The robot's tail needs a low skirt that closes the gap under its body and carries the rear contact edge. 12 a year.

x runs back from the machine's front, z up from the floor, y from the middle.

- It hangs under two 20 mm square rails at y ±280, underside at z 188, with pilot holes for 4.8 mm screws at x 860 and 1,020.
- The body above is 644 mm wide; its back ends at x 1,134, z 192.
- The contact edge, 20 mm high and 6 mm thick, is bonded on at z 146 to 166, round the back and forward to x 943. Its lead goes inside at y −100.
- A 60 mm hose rises at x 1,067, y 0, and frame parts fill the middle out to y ±240.
- The floor tool below rises to z 122.

Bumps come at 0.05 m/s from 245 kg, about 0.3 J. The colour matches the other panels.

This is a wide, shallow shell in small numbers, so it is vacuum-formed from ABS with a 4 mm wall, over one cheap tool. The walls have 3° of draft to leave the tool, the top edge is rounded to 12 mm and the rear corners to 78 mm, so that the sheet does not thin sharply.

The top is routed out to a U. The opening is 524 mm wide and ends at x 1,108, which clears the frame and leaves 11 mm behind the hose. What remains is a flange, about 59 mm wide at the sides, that lies flat under the rails. Four 5.5 mm holes take screws from below.

The lower edge is at z 124, just above the risen tool. The back reaches x 1,148, a little beyond the body, so the contact edge touches first. The front tips are raked. A 6 mm hole lets the edge's lead in.

CAD program (FreeCAD, mm):

```python
"""Skirt."""

import FreeCAD as App
import Part
from FreeCAD import Vector
from math import radians, tan

WALL = 4
HALF_WIDTH = 322
DRAFT = 3
SKIRT_TOP, SKIRT_BOTTOM, SKIRT_END_X, SKIRT_CORNER_R, SKIRT_EDGE_R = 188, 124, 1148, 78, 12
SKIRT_TIP_X, SKIRT_HEEL_X, SKIRT_OPENING = 800, 925, (1108, 262)
SKIRT_SCREW_X = (860, 1020)
BUMPER_H = 20
REAR_BUMPER_Z = 146
EDGE_LEAD_D = 6
REAR_LEAD_Y = -100
TUBE = 40
RAIL_Y = 220
FLOOR_Z = 260
SILL = (50, 20)
SKIRT_RAIL = 20
SKIRT_RAIL_Y = RAIL_Y + TUBE / 2 + SILL[0] - SKIRT_RAIL / 2
SIDES = (-1, 1)
X, Z = Vector(1, 0, 0), Vector(0, 0, 1)
THROUGH = 2000


def bores(body, d, starts, way, depth):
    return body.cut([Part.makeCylinder(d / 2, depth, start, way) for start in starts])


def across(points, y):
    """A polygon of the side view, from one y to another."""
    corners = [Vector(x, min(y), z) for x, z in points]
    outline = Part.Face(Part.makePolygon(corners + corners[:1]))
    return outline.extrude(Vector(0, abs(y[1] - y[0]), 0))


def rounded_rectangle(x0, x1, half_width, r, z):
    """A level wire, symmetric about y = 0."""
    y0, y1 = -half_width, half_width
    return Part.Wire([
        Part.makeLine(Vector(x0 + r, y0, z), Vector(x1 - r, y0, z)),
        Part.makeCircle(r, Vector(x1 - r, y0 + r, z), Z, 270, 360),
        Part.makeLine(Vector(x1, y0 + r, z), Vector(x1, y1 - r, z)),
        Part.makeCircle(r, Vector(x1 - r, y1 - r, z), Z, 0, 90),
        Part.makeLine(Vector(x1 - r, y1, z), Vector(x0 + r, y1, z)),
        Part.makeCircle(r, Vector(x0 + r, y1 - r, z), Z, 90, 180),
        Part.makeLine(Vector(x0, y1 - r, z), Vector(x0, y0 + r, z)),
        Part.makeCircle(r, Vector(x0 + r, y0 + r, z), Z, 180, 270),
    ])


def skirt_body(inset):
    foot, widest = SKIRT_BOTTOM - 10, REAR_BUMPER_Z + BUMPER_H
    flare = (widest - foot) * tan(radians(DRAFT)) - inset
    top = SKIRT_TOP - inset
    lean = (top - foot) * tan(radians(DRAFT))
    x1 = SKIRT_END_X + flare
    x0 = x1 - 460
    half_width, corner_r = HALF_WIDTH + flare, SKIRT_CORNER_R + flare
    body = Part.makeLoft([
        rounded_rectangle(x0, x1, half_width, corner_r, foot),
        rounded_rectangle(x0 + lean, x1 - lean, half_width - lean, corner_r - lean, top),
    ], True, True)
    rim = [e for e in body.Edges if e.CenterOfMass.z > top - 1]
    return body.makeFillet(SKIRT_EDGE_R - inset, rim)


SKIRT_SCREWS = [Vector(x, s * SKIRT_RAIL_Y, SKIRT_TOP - WALL) for s in SIDES for x in SKIRT_SCREW_X]
REAR_LEAD = Vector(SKIRT_END_X + BUMPER_H / 2 * tan(radians(DRAFT)), REAR_LEAD_Y, REAR_BUMPER_Z + BUMPER_H / 2)
SKIRT_RAKE = ((SKIRT_TIP_X, SKIRT_TOP - WALL - 1), (SKIRT_HEEL_X, SKIRT_BOTTOM))


def skirt_opening():
    return Part.Face(rounded_rectangle(SKIRT_TIP_X - 40, SKIRT_OPENING[0], SKIRT_OPENING[1], 30, 0))


def make_skirt():
    skirt = skirt_body(0).cut(skirt_body(WALL))
    skirt = skirt.common(across([*SKIRT_RAKE, (THROUGH, SKIRT_BOTTOM), (THROUGH, FLOOR_Z), (SKIRT_TIP_X, FLOOR_Z)], (-THROUGH, THROUGH)))
    skirt = skirt.cut(skirt_opening().extrude(Z * FLOOR_Z))
    skirt = bores(skirt, 5.5, SKIRT_SCREWS, Z, WALL)
    skirt = bores(skirt, EDGE_LEAD_D, [REAR_LEAD + X], -X, 3 * WALL)
    return skirt.removeSplitter()


result = make_skirt()
Part.show(result)
```
